- Closes the rear end of an unused memory-card slot, in the gap between a server's main board and the network card above it.
- Opening to close: 11 mm wide and as high as the gap.
- Datum: the axis of a round spacer, and the main board's top.
- The spacer is 6 mm in diameter, 8 mm high and soldered to the board. The network card lies on it and is fitted last.
- The board is 2 mm thick and ends 4.8 mm behind the axis. A sheet-metal lip, 1 mm thick, stands 0.2 mm behind its edge, with its top level with the board's underside.
- It must not turn or fall out when the sled is carried, and carries no load.
- Flame-retardant, up to 60 °C.
- 20,000 a year.

The spacer and the card above can hold this part, so it needs no fastener. It is a small hood of PC-ABS V0, 12.6 mm wide, 11.5 mm deep and 7.8 mm high, dropped over the spacer through a 6.2 mm hole in its roof. Once the card is on, it can rise by only 0.2 mm.

A round hole alone would let it turn. So a tongue, 11 mm wide and 1.6 mm thick, hangs 1.5 mm down behind the board's edge with 0.4 mm to spare.

The hood is hollow from below, with a 1.5 mm roof and walls of 1.3 to 1.8 mm, so it doesn't sink or warp. Everything draws vertically with 0.7 degrees of draft on the hood, and the tool parts at its foot without slides. The hood is 0.2 mm lower than the gap, and the tongue ends 0.5 mm above the lip. With a hood of the full 8 mm, a moulding 0.1 mm too tall would lift the card off the spacer by as much. With a tongue of the full 2 mm as well, a board 0.1 mm thin would do the same, as the tongue would stand on the lip. The slit of 0.2 mm that stays open under the card is too thin for a memory card.

CAD program (OpenSCAD, mm):

```openscad
/*
Slot cover. Closes the end of the flash slot; it stands round a spacer, between board and network card.

The origin is on the spacer's axis, 5.4 mm below the main board's top; the rear is at -y.
*/

$fn = 96;

// mouldings
DRAFT = 0.7;
SKIN = 1.5;
BOARD_Z = 3.4;
BOARD_T = 2;
TOP = BOARD_Z + BOARD_T;
NET_Z = 13.4;
HOOD_TOP = NET_Z - 0.2;  // a tall moulding must not lift the network card
TONGUE_L = 1.5;  // ends 0.5 above the lip, so that a thin board doesn't stand it there

eps = 0.01;

module block(size) {
    translate([-size.x / 2, -size.y / 2, 0]) cube(size);
}

module cover() {
    r = 1;
    h = HOOD_TOP - TOP;
    translate([0, -1.25, TOP])
        hull()
            for (x = [-1, 1], y = [-1, 1])
                translate([x * (12.6 / 2 - r), y * (11.5 / 2 - r), 0])
                    cylinder(h = h, r1 = r, r2 = r - h * tan(DRAFT));
}

module tongue() {
    translate([0, -6, TOP - TONGUE_L]) block([11, 1.6, TONGUE_L + eps]);
}

module pocket() {
    h = HOOD_TOP - SKIN - TOP;
    inset = h * tan(DRAFT);
    translate([0, -1, TOP])
        hull() {
            translate([0, 0, -eps]) block([9.4, 8.4, eps]);
            translate([0, 0, h - eps]) block([9.4 - 2 * inset, 8.4 - 2 * inset, eps]);
        }
}

module spacer_hole() {
    translate([0, 0, TOP - eps]) cylinder(h = NET_Z - TOP + eps, d = 6.2);
}

union() {
    difference() {
        cover();
        pocket();
        spacer_hole();
    }
    tongue();
}
```
